This is a robot's elbow. It hangs 760 mm out from the shoulder, so weight matters. Datum: the J3 axis; x along the forearm, y left along J3, z up toward J4.

J3 reducer, from the right: face y −46, pilot 132, flange 160, sixteen M6 on 146. The lower arm's face is at y −80. J3 motor, from the left: face y 20, pilot 70, four M5 on 90.

The forearm's gear case closes the front at x 126, with four M8 at y ±56, z 85 and 247. Its motor, 60 square at z 215, reaches back inside to x −15; a fitter must get at its plugs from behind. A cable gland of 32 enters from the right at x 86, z 222. A round can closes the left at y 76, with six M4 on 178, and a cover the back at x −22, with six M5 at y ±61, z 136, 188 and 240. Inside, two M4 through the left wall hold a cable clamp at x 62, z 174. Pins of 6 mm clock the reducer (one, at z 73) and the gear case (two, at y ±41, z 79).

Two steel stops, 29.9 across, stand 116 from J3, at 14.9° and 90.1° from x toward z, spanning y −79 to −50. Each takes 8.3 kN; J3 peaks at 960 Nm. Oil mist, 300 a year.

Two axes cross here at different heights, so the housing is a 192 mm drum about J3 with a box above it for the J4 motor. A356 keeps the weight off the shoulder. Sand casting suits 300 a year, and one core forms both rooms and the cable way between them.

The box is 140 × 192 mm with 8 mm walls, open in front so that the gear case and its motor slide in as one unit. Behind, a frame 18 mm deep leaves a window of 96 × 142, through which a hand reaches the plugs.

At the right-hand face the drum leaves 13 mm round the reducer's recess. That face lies at y −76, 4 mm short of the arm. A cone leads the reducer's O-ring into the pilot, and the motor's O-ring has a groove of its own in the seat.

The stops sit in 30 mm pockets, 20 deep, in thickened places: 8.3 kN / (30 × 20) = 14 MPa on average. The arm pushes at y −75, 15 mm from the pocket's mid-depth, and so tilts the stop: the mouth bears 14 × (1 + 6 × 15 / 20) = 77 MPa. Sand-cast A356 carries that in the T6 state, where it yields at about 165 MPa. A rib stiffens the corner under the box.

The part in CadQuery (millimetres):

```python
"""Elbow housing."""

import math
import cadquery as cq


def polar(radius, angle):
    return (radius * math.cos(math.radians(angle)), radius * math.sin(math.radians(angle)))


def circle_of(d, count):
    """A bolt circle whose holes straddle the X axis."""
    return [polar(d / 2, (k + 0.5) * 360 / count) for k in range(count)]


def both_sides(*points):
    return [(side * x, y) for x, y in points for side in (1, -1)]


def corners(x, y):
    return both_sides((x, y), (x, -y))


def level(z, way=1, x=0, y=0):
    """A face square to Z that looks along way."""
    return cq.Plane((x, y, z), (way, 0, 0), (0, 0, way))


def across(y, way=1, x=0, z=0):
    """A face square to Y that looks along way."""
    return cq.Plane((x, y, z), (-way, 0, 0), (0, way, 0))


def ahead(x, way=1, z=0):
    """A face square to X that looks along way."""
    return cq.Plane((x, 0, z), (0, way, 0), (way, 0, 0))


J4_OFFSET = 150
J3_RANGE = (-155, 80)
DRAFT = 1.5
STOCK = 3
EDGE = 0.5
PITCH = {4: 0.7, 5: 0.8, 6: 1, 8: 1.25}
ZERO_KEY = 6
NOTCH_DEEP = 4
MOTOR_PILOT, MOTOR_SCREWS = 70, circle_of(90, 4)
REDUCER_BODY, REDUCER_FLANGE, REDUCER_FLANGE_END = 132, 160, 38
REDUCER_SCREWS, REDUCER_DOWEL = circle_of(146, 16), [(0, 73)]
CORD, CORD_GROOVE = 2, (2.7, 1.55)  # O-rings, squeezed 22%
LEAD_IN, LEAD_IN_ANGLE = 2.5, 30
ARM_FACE, OUTPUT_FACE, SHROUD_FACE = -80, -84, -76  # along J3: the lower arm, the reducer's output and this housing's right-hand face
GREASE_PLUG, GREASE_PLUG_LONG, GREASE_PITCH, GREASE_WAY, PLUG_SEAT = 10, 8, 1, 8, 16
J3_OUTLET_AT = -11
J3_STOP_RADIUS, J3_STOP_SUNK, J3_STOP_PROUD, J3_STOP_SCREW = 116, 20, 9, 8
STOP_POCKET = 30
J3_STOP_THREAD = 18
STOP_GAP = 1
EAR = (74, 52)
STOP_TOUCH = 48
OVERRUN = 1

# The angle at the joint between two points on the stop's circle
STOP_ANGLE = 2 * math.degrees(math.asin(STOP_TOUCH / 2 / J3_STOP_RADIUS))
J3_EAR_FACE = ARM_FACE + STOP_GAP + J3_STOP_PROUD
J3_STOPS = [polar(J3_STOP_RADIUS, end - 90 + way * (STOP_ANGLE + OVERRUN)) for end, way in zip(J3_RANGE, (-1, 1))]
J3_HUB = 168
LEAD_CLAMP_SCREWS, LEAD_CLAMP_CLEAR = both_sides((12, 0)), 4.5
ELBOW_CLAMP_AT = (62, 174)
ELBOW_DRUM, ELBOW_BOX, ELBOW_RISE, ELBOW_CORNER, ELBOW_WALL = 192, (140, 192), 16, 20, 8
ELBOW_REAR, ELBOW_FRONT, CAN_FACE, J3_MOTOR_FACE = -22, 126, 76, 20
CASE_SCREWS = both_sides((56, 97), (56, -65))  # about J4
CASE_DOWELS = both_sides((41, -71))
CAP_FOOT = -50
CAP_SCREWS = both_sides((61, -14), (61, 38), (61, 90))
ELBOW_WINDOW, ELBOW_WINDOW_RISE, ELBOW_FRAME = (96, 142), 28, 18
CAN_SCREWS = circle_of(178, 6)
INLET_AT, INLET_FACE, INLET_BORE = (86, 222), -71, 32
SIDE_BOSS, SIDE_BOSS_AT, SIDE_BOSS_FACE = 26, (32, 220), -74


def place(face, piece):
    """Stands a piece on a face."""
    return cq.Workplane(obj=piece.val().moved(cq.Location(face)))


def turned(face, angle, out):
    """The face with its X axis turned and its origin moved out along it."""
    return cq.Plane(cq.Location(face) * cq.Location((0, 0, 0), (0, 0, 1), angle) * cq.Location((out, 0, 0)))


def revolved(*points):
    """A solid about Z from its corners (diameter, z)."""
    return cq.Workplane("XZ").polyline([(d / 2, z) for d, z in points]).close().revolve(360, (0, 0), (0, 1))


def sleeve(bore, d, z0, z1):
    return revolved((bore, z0), (d, z0), (d, z1), (bore, z1))


def stepped(start, *steps):
    """A plain stack of cylinders (diameter, end)."""
    points = [(0, start)]
    for d, end in steps:
        points += [(d, start), (d, end)]
        start = end
    return revolved(*points, (0, start))


def block(face, size, corner, high, taper=0, edge=0):
    """A drafted block with round corners that stands on a face."""
    outline = cq.Sketch().rect(*size).vertices().fillet(corner)
    solid = cq.Workplane("XY").placeSketch(outline).extrude(high, taper=taper)
    if edge:
        solid = solid.faces(">Z").edges().fillet(edge)
    return place(face, solid)


def boss(face, d, high, taper=0, edge=0):
    """A drafted round boss that stands on a face."""
    solid = revolved((0, 0), (d, 0), (d - 2 * high * math.tan(math.radians(taper)), high), (0, high))
    if edge:
        solid = solid.faces(">Z").edges().fillet(edge)
    return place(face, solid)


def ear(face, at, high):
    """A drafted ear that reaches out from a ring about the face's origin, to carry a stop block."""
    angle = math.degrees(math.atan2(at[1], at[0]))
    return block(turned(face, angle, math.hypot(*at) - 12), EAR, 25, high, 2, 3)


def blend(casting, added, radius):
    """Adds a piece to a casting and fillets the corner between them."""

    def between(edge):
        middle = cq.Vertex.makeVertex(*edge.positionAt(0.5).toTuple())
        return all(middle.distance(piece.val()) < 0.01 for piece in (casting, added))

    return casting.union(added).edges().filter(between).fillet(radius)


def holes(face, points, *wall):
    """The same hole at each point of a face, from its corners (diameter, z)."""
    hole = revolved((0, 0), *wall).val()
    return cq.Workplane(face).pushPoints(points).eachpoint(lambda at: hole.moved(at), True)


def tip(drill, depth):
    """The end that a drill leaves."""
    depth += 0.45 * drill * math.tan(math.radians(20))
    return [(drill / 10, -depth), (0, -depth)]


def drilled(face, points, d, depth):
    return holes(face, points, (d, 0), (d, -depth), (0, -depth))


def blind(face, points, d, depth):
    return holes(face, points, (d, 0), (d, -depth), *tip(d, depth))


def tapped(face, points, d, depth, fine_pitch=None):
    pitch = fine_pitch or PITCH[d]
    drill, deep = round(d - pitch + 0.001, 1), depth + 3 * pitch
    return holes(face, points, (d, 0), (d, -depth), (drill, -depth), (drill, -deep), *tip(drill, deep))


def reamed(face, points, d, depth):
    drill, deep = d - 0.2, depth + 1.5
    return holes(face, points, (d, 0), (d, -depth), (drill, -depth), (drill, -deep), *tip(drill, deep))


def seat(face, *steps):
    """A stepped bore: (diameter, depth) from the face inward, each free edge chamfered."""
    points, start = [(0, 0)], 0
    for d, end in steps:
        points += [(d + 2 * EDGE, -start), (d, -start - EDGE), (d, -end)]
        start = end
    return place(face, revolved(*points, (0, -start)))


def ring_groove(face, bore):
    """A groove for an O-ring of that bore in a face."""
    wide, deep = CORD_GROOVE
    return place(face, sleeve(bore + CORD - wide, bore + CORD + wide, -deep, 0))


def zero_notch(face, angle, inner, outer, deep=NOTCH_DEEP):
    """A radial notch in a face, between two radii."""
    centre = inner + ZERO_KEY / 2
    start = turned(face, angle, centre)
    run = cq.Workplane(start).rect(outer - centre + 1, ZERO_KEY, centered=(False, True)).extrude(-deep)
    return run.union(cq.Workplane(start).circle(ZERO_KEY / 2).extrude(-deep))


J3_CASE_SEAT, J3_MOTOR_SEAT = OUTPUT_FACE + REDUCER_FLANGE_END, across(J3_MOTOR_FACE)
ELBOW_FRONT_SEAT, ELBOW_REAR_SEAT = ahead(ELBOW_FRONT, 1, J4_OFFSET), ahead(ELBOW_REAR, -1, J4_OFFSET)
INLET_SEAT, INLET_SCREWS = across(INLET_FACE, -1, *INLET_AT), corners(19, 19)
J3_OUTLET = cq.Plane((2 - ELBOW_DRUM / 2, J3_OUTLET_AT, 0), (0, -1, 0), (-1, 0, 0))
J3_FLANGE_RING = 74  # it lies in a groove of its own, so that the motor's short pilot has the whole mouth of its bore
ELBOW_CLAMP_SEAT = cq.Plane((ELBOW_CLAMP_AT[0], ELBOW_BOX[0] / 2, ELBOW_CLAMP_AT[1]), (0, 0, 1), (0, 1, 0))
ELBOW_CUTS = [
    seat(across(SHROUD_FACE, -1), (REDUCER_FLANGE + 2, J3_CASE_SEAT - SHROUD_FACE), (REDUCER_BODY, 50)),
    boss(across(J3_CASE_SEAT + LEAD_IN, -1), REDUCER_BODY, LEAD_IN, -LEAD_IN_ANGLE),  # the cone that takes an O-ring into a bore
    tapped(across(J3_CASE_SEAT, -1), REDUCER_SCREWS, 6, 17),
    reamed(across(J3_CASE_SEAT, -1), REDUCER_DOWEL, 6, 9),
    drilled(across(J3_EAR_FACE - 1, -1), J3_STOPS, STOP_POCKET, J3_STOP_SUNK + 1),
    tapped(across(J3_EAR_FACE + J3_STOP_SUNK, -1), J3_STOPS, J3_STOP_SCREW, J3_STOP_THREAD),
    zero_notch(across(SHROUD_FACE, -1), 180, J3_HUB / 2 - 10, ELBOW_DRUM / 2),
    seat(INLET_SEAT, (INLET_BORE, 26)),
    tapped(INLET_SEAT, INLET_SCREWS, 4, 8),
    tapped(across(SIDE_BOSS_FACE, -1), [SIDE_BOSS_AT], 6, 8),
    seat(J3_MOTOR_SEAT, (MOTOR_PILOT, J3_MOTOR_FACE + 3)),
    ring_groove(J3_MOTOR_SEAT, J3_FLANGE_RING),
    tapped(J3_MOTOR_SEAT, MOTOR_SCREWS, 5, 14),
    tapped(across(CAN_FACE), CAN_SCREWS, 4, 10),
    drilled(ELBOW_CLAMP_SEAT, LEAD_CLAMP_SCREWS, LEAD_CLAMP_CLEAR, ELBOW_WALL + 1),
    tapped(ELBOW_FRONT_SEAT, CASE_SCREWS, 8, 21),
    reamed(ELBOW_FRONT_SEAT, CASE_DOWELS, 6, 9),
    tapped(ELBOW_REAR_SEAT, CAP_SCREWS, 5, 10),
    # A plug's seat and thread, and the drilling behind them
    place(J3_OUTLET, stepped(0, (PLUG_SEAT, STOCK))),
    tapped(J3_OUTLET, [(0, 0)], GREASE_PLUG, GREASE_PLUG_LONG + 2, GREASE_PITCH),
    blind(J3_OUTLET, [(0, 0)], GREASE_WAY, 33),
]
MOTOR_ROOM, ELBOW_ROOM, ELBOW_ROOM_CORNER = 160, (ELBOW_BOX[0] - 2 * ELBOW_WALL, ELBOW_BOX[1] - 2 * ELBOW_WALL), 52


def elbow_rib():
    """The rib's two halves, each drafted from the middle out"""
    high, taper = 7, 5
    middle = cq.Wire.makePolygon([(70, 0, -45), (118, 0, -10), (118, 0, 76), (40, 0, 76)], close=True)
    side = middle.offset2D(-high * math.tan(math.radians(taper)), "intersection")[0]
    left, right = [cq.Solid.makeLoft([middle, side.moved(cq.Location((0, y, 0)))]) for y in (high, -high)]
    return cq.Workplane(obj=left).union(cq.Workplane(obj=right))


def elbow_skin():
    wide, high = ELBOW_BOX[0] / 2, ELBOW_BOX[1] / 2
    outline = (
        cq.Sketch()
        .polygon([(0, high + 1), (-wide, high - 1), (-wide, 1 - high), (0, -high - 1), (wide, 1 - high), (wide, high - 1), (0, high + 1)])
        .vertices("<X or >X")
        .fillet(ELBOW_CORNER)
    )
    box = (
        cq.Workplane(ahead(ELBOW_REAR - STOCK, 1, J4_OFFSET + ELBOW_RISE))
        .placeSketch(outline)
        .extrude(ELBOW_FRONT - ELBOW_REAR + 2 * STOCK)
    )
    drum = revolved((0, SHROUD_FACE - STOCK), (ELBOW_DRUM - 4, SHROUD_FACE - STOCK), (ELBOW_DRUM, 0), (ELBOW_DRUM - 4, CAN_FACE + STOCK), (0, CAN_FACE + STOCK))
    skin = blend(box, place(across(0), drum), 4)
    skin = blend(skin, elbow_rib(), 3)  # rib under the box
    return (
        skin.union(ear(across(0, -1), J3_STOPS[1], -J3_EAR_FACE))
        .union(ear(across(0, 1), (-J3_STOPS[1][0], J3_STOPS[1][1]), 9))
        .union(block(across(INLET_FACE + 10, -1, *INLET_AT), (52, 52), 6, 10 + STOCK, DRAFT))
        .union(boss(across(SIDE_BOSS_FACE + 8, -1, *SIDE_BOSS_AT), SIDE_BOSS, 8, 5, 2))
    )


def elbow_room():
    """The J4 motor's box, the J3 reducer's and motor's rooms, and the cable way between them"""
    return (
        block(ahead(ELBOW_FRONT + STOCK, -1, J4_OFFSET + ELBOW_RISE), ELBOW_ROOM, ELBOW_ROOM_CORNER, ELBOW_FRONT + STOCK - ELBOW_REAR - ELBOW_FRAME)
        .union(block(ahead(ELBOW_REAR - STOCK, 1, J4_OFFSET + ELBOW_WINDOW_RISE), ELBOW_WINDOW, 30, ELBOW_FRAME + STOCK))
        .cut(boss(across(J3_EAR_FACE, 1, *J3_STOPS[0]), STOP_POCKET + 10, J3_STOP_SUNK + J3_STOP_THREAD + 8))
        .cut(place(across(0), stepped(SHROUD_FACE, (ELBOW_DRUM + 2, CAN_FACE))))
        .union(place(across(0), stepped(
            SHROUD_FACE - STOCK,
            (REDUCER_FLANGE - 4, J3_CASE_SEAT - STOCK),
            (REDUCER_BODY - 2 * STOCK, -2),
            (MOTOR_PILOT - 2 * STOCK, J3_MOTOR_FACE + STOCK),
            (MOTOR_ROOM, CAN_FACE + STOCK),
        )))
        .union(place(across(0), sleeve(124, MOTOR_ROOM, J3_MOTOR_FACE - 6, CAN_FACE)))
        .union(block(level(50, x=20, y=42), (60, 28), 10, 85))
    )


# The casting, with its stock taken off down to the machined faces
elbow = (
    elbow_skin()
    .cut(elbow_room())
    .cut(cq.Workplane(across(SHROUD_FACE, -1)).circle(ELBOW_DRUM).extrude(STOCK + 1))
    .cut(cq.Workplane(across(CAN_FACE)).circle(ELBOW_DRUM).extrude(STOCK + 1))
    .cut(cq.Workplane(ELBOW_FRONT_SEAT).moveTo(0, ELBOW_RISE).rect(ELBOW_BOX[0] + 4, ELBOW_BOX[1] + 4).extrude(STOCK))
    .cut(cq.Workplane(ELBOW_REAR_SEAT).moveTo(0, CAP_FOOT - 1).rect(ELBOW_BOX[0] + 4, ELBOW_BOX[1], centered=(True, False)).extrude(STOCK))
    .cut(cq.Workplane(J3_MOTOR_SEAT).circle(64).extrude(STOCK))
    .cut(cq.Workplane(INLET_SEAT).rect(56, 56).extrude(STOCK))
)
for feature in ELBOW_CUTS:
    elbow = elbow.cut(feature)

result = elbow
```
